A sewing hook turns at 5,400 rpm inside the open front of an iron bed, and this part keeps fingers and lint out, yet the operator must take it off with one hand, without tools, at every bobbin change. Counting from the middle of the bed's front face at the underside of the table above it, the bed's nose is 124 mm wide with 12 mm corners, its iron floor lies 75 mm down, and the bobbin case begins 52 mm behind the face; a 22 mm pull knob with an M4 thread sits on the centreline, 55 mm down. It carries only the pull of a hand and the machine's vibration, and 300 are made a year.

Removal by one hand rules out screws, and the floor is iron, so a magnet holds the cover. The cover is one piece of 1.5 mm steel sheet, cut by laser, bent, tumbled and painted.

A tongue 28 mm wide runs back from the lower edge, 71 mm below the table. That leaves exactly 4 mm over the floor for a 25 x 4 mm magnet glued under it. The tongue ends 38 mm behind the bed's face, well short of the bobbin case.

Two cheeks, 35 mm deep, slide over the outside of the nose with 0.8 mm to spare on each side. They locate the cover sideways, so the magnet only has to hold it in. The top edge stops 3 mm under the table so that the cover doesn't scrape.

The knob's hole is low, near the magnet, so a pull acts close to what holds it.

The cover guards the hook only while it is on: no switch senses it, so the hook can start with the cover off and fingers at the bobbin. The operator must press the machine's stop button, which cuts the power to the hook's motor, and let the hook come to rest before pulling the knob. The button must stay latched until the cover is back on. A printed polyester label on the cover's front says so. It is 100 mm wide and 30 mm high, and fits in the 41 mm between the top edge and the knob.

The table's front lip, about 300 mm ahead of the cover, hangs 44 mm below the table's underside. The label ends higher than that, so only an operator who stoops can read it. The table's designer is therefore asked for the same label on the outside of the lip, above where the hand reaches in. The labels only tell the operator what to do; they can't keep the hook from starting.

The model, in OpenSCAD:

```openscad
/*
Hook cover.

Sizes count from the needle hole in the top of the table: X to the right, Y back, Z up.
The middle of the bed's front face, at the underside of the table, lies at (0, -60, -3).
*/

$fn = 96;
eps = 0.01;

TABLE_T = 3;
BED_Y = [-60, 812];
BED_TOP = -TABLE_T;
BED_FLOOR = -78;
NOSE_W = 62;
HOOK_COVER_Y = BED_Y[0] - 1.6;
HOOK_COVER_T = 1.5;
HOOK_KNOB_Z = -58;
CLEARANCE = 4.5;  // for the M4 cover screw


function arc(r, centre, from, to, steps = 24) =
    [for (i = [0 : steps])
        let (a = from + (to - from) * i / steps)
        centre + r * [cos(a), sin(a)]];

// Bends a flange toward +Y on the edge of a flat, which lies along Z.
// height: over the outer face; t: sheet thickness; r: inner bend radius.
module flange(length, height, t, r) {
    centre = [0, r + t];
    linear_extrude(length)
        polygon(concat(
            [[-1, 0]],
            arc(r + t, centre, -90, 0),
            [[r + t, height], [r, height]],
            arc(r, centre, 0, -90),
            [[-1, t]]
        ));
}

// its cheeks slide over the rounded nose of the bed; it is pulled off its magnet to change the bobbin;
// a warning label, 100 x 30, is stuck on its front above the knob, and is left off here
module hook_cover() {
    t = HOOK_COVER_T;
    front = HOOK_COVER_Y;
    x = NOSE_W + 0.8 - t;
    zs = [BED_FLOOR + 4 + 2 * t, BED_TOP - 3];
    foot_x = 14;

    difference() {
        union() {
            translate([-x, front, zs[0]])
                cube([2 * x, t, zs[1] - zs[0]]);

            // bottom flange
            translate([-foot_x, front, zs[0]])
                rotate([0, 90, 0])
                    flange(2 * foot_x, 40, t, t);

            // cheeks
            for (side = [0, 1])
                mirror([side, 0, 0])
                    translate([x, front, zs[0]])
                        flange(zs[1] - zs[0], 35, t, t);
        }

        // knob screw
        translate([0, front - eps, HOOK_KNOB_Z])
            rotate([-90, 0, 0])
                cylinder(d = CLEARANCE, h = t + 2 * eps);
    }
}

hook_cover();
```
